Three clamps hold a flanged vessel on a welding turntable that tilts upright. Take the clamp's M10 bolt as datum; it stands in a T-slot, 146 mm from the table's centre.

Inward, the vessel's flange begins 18 mm from the bolt. It is 20 mm thick, and the vessel's wall with its weld begins 74 mm from the bolt. The torch has to get at that weld. Outward, a heel block of the same 20 mm height is centred 32 mm from the bolt, 36 mm across its flats, with an M6 thread in the middle.

The bolt is drawn up to 20 kN. Spatter falls on everything, and operators handle the clamps daily. We ship 900 a year.

Flange and heel are equally high, so a straight flat bar is all the clamp needs to be. It is cut by laser from 16 mm C45 plate and blackened, as spatter would burn paint off.

It is 96 mm long with the bolt in the middle. The nose laps 30 mm over the flange and ends 26 mm short of the weld. It narrows from 44 to 18 mm over its last 24 mm, which gives the torch room on both sides. The corners are rounded by 3 mm for the hand. The laser leaves the edges round the top and bottom faces sharp enough to cut the operators' hands, so they are broken by 0.5 mm all round before the clamp is blackened.

If the nose presses only at its tip, the work gets 20 × 32 / 80 = 8 kN. The weakest section lies at the 11 mm bolt hole, where 33 mm of width remain: 8,000 × 48 / 1,408 = 273 MPa, under the roughly 340 MPa at which C45 yields.

A second hole, 6.6 mm, 32 mm from the first, takes a screw into the heel, so that clamp and heel stay together when the work is changed.

CAD program (CadQuery, mm):

```python
"""Strap clamp."""

import cadquery as cq

CLEAR = {3: 3.4, 4: 4.5, 5: 5.5, 6: 6.6, 8: 9, 10: 11, 12: 13.5, 16: 17.5}  # ISO 273 medium

CLAMP_R = 146
CLAMP_L = 96
CLAMP_W = 44
CLAMP_T = 16
HEEL_R = 178
EDGE_BREAK = 0.5  # on the cut edges that a hand meets

CLAMP_NOSE = 24
CLAMP_OUTLINE = [
    (-CLAMP_L / 2, -9),
    (CLAMP_NOSE - CLAMP_L / 2, -CLAMP_W / 2),
    (CLAMP_L / 2, -CLAMP_W / 2),
    (CLAMP_L / 2, CLAMP_W / 2),
    (CLAMP_NOSE - CLAMP_L / 2, CLAMP_W / 2),
    (-CLAMP_L / 2, 9),
]


def make_strap_clamp():
    return (
        cq.Workplane("XY")
        .polyline(CLAMP_OUTLINE)
        .close()
        .extrude(CLAMP_T)
        .edges("|Z")
        .fillet(3)
        .faces("<Z or >Z")
        .edges()
        .chamfer(EDGE_BREAK)
        .faces(">Z")
        .workplane(origin=(0, 0, CLAMP_T))
        .hole(CLEAR[10])
        .pushPoints([(HEEL_R - CLAMP_R, 0)])
        .hole(CLEAR[6])
    )


result = make_strap_clamp()
```
